We need the end piece that joins a sprung rear leg of a one-man aircraft to its shock strut. Take the pin's axis as datum.

- **Leg:** a 6061 tube, 32 mm outside with a 2.5 mm wall, and a 3 mm vent just above its rubber foot. Its square-cut end lies 20 mm below the pin, in line with the strut. The leg is a welded frame that is solution treated and aged when complete, which gives 240 MPa.
- **Strut:** it ends in a ball 13 mm wide, bored 8 mm. The eye round the ball is 24 mm across and 7 mm wide, and tilts up to 11° sideways. The strut's 25 mm rod begins 18 mm above the pin.
- **Pin:** a standard 8 mm shoulder screw with a 25 mm shoulder, and an M6 lock nut.

The strut pushes with 3.9 kN when fully shut. The leg swings at every landing, outdoors. We build 200 a year.

The piece has to become part of a 6061 leg and be heat treated with it, so I make it from 6061 rod of the tube's own 32 mm. It is sawn to 31 mm, slotted and drilled undersize; the hole is reamed for the pin once the leg has been aged, since welding and quenching would pull a finished one out of line. The program shows the hole as reamed, at 8 mm. The lowest 6 mm stays a full disc, which closes the tube and gives the weld an even edge all round.

The slot is 13.2 mm wide, 0.2 more than the ball. At 11° of tilt the eye reaches 5.7 mm from the middle, inside the slot's 6.6. The floor lies 14 mm below the pin and clears the eye's 12 mm radius.

Two flats bring the outside to 25 mm, the screw's shoulder length. That leaves cheeks of 5.9 mm, which bear 3,900 / (2 × 5.9 × 8) = 41 MPa. The pin itself sees 39 MPa in double shear.

The tips end 11 mm above the pin: 7 mm of metal beyond the hole, and 7 mm of air to the strut's rod when the two are in line.

The part in build123d (millimetres):

```python
"""Leg fork."""

from build123d import *

X = Vector(1, 0, 0)
ON_FLOOR = (Align.CENTER, Align.CENTER, Align.MIN)
HANGING = (Align.CENTER, Align.CENTER, Align.MAX)


def facing(at, way):
    """The place at a point, with its z axis along the given way."""
    return Plane(origin=at, z_dir=way).location


def bore(at, way, d, depth):
    """Drills into the piece that is being built."""
    with Locations(facing(at, way)):
        Cylinder(d / 2, depth, align=ON_FLOOR, mode=Mode.SUBTRACT)


LEG = (32, 2.5)
LEG_FORK_L = 20
FORK_W, FORK_SLOT, FORK_FLOOR, FORK_TIP, FORK_PIN_D = 25, 13.2, 14, 11, 8
length = LEG_FORK_L

with BuildPart() as fork:
    with Locations((0, 0, FORK_TIP)):
        Cylinder(LEG[0] / 2, length + FORK_TIP, align=HANGING)
    with BuildSketch(Plane.XY.offset(FORK_TIP)):
        Rectangle(2 * LEG[0], 2 * LEG[0])
        Rectangle(FORK_W, 2 * LEG[0], mode=Mode.SUBTRACT)
        Rectangle(FORK_SLOT, 2 * LEG[0])
    extrude(amount=-FORK_TIP - FORK_FLOOR, mode=Mode.SUBTRACT)
    bore((-FORK_W / 2, 0, 0), X, FORK_PIN_D, FORK_W)

result = fork.part
```
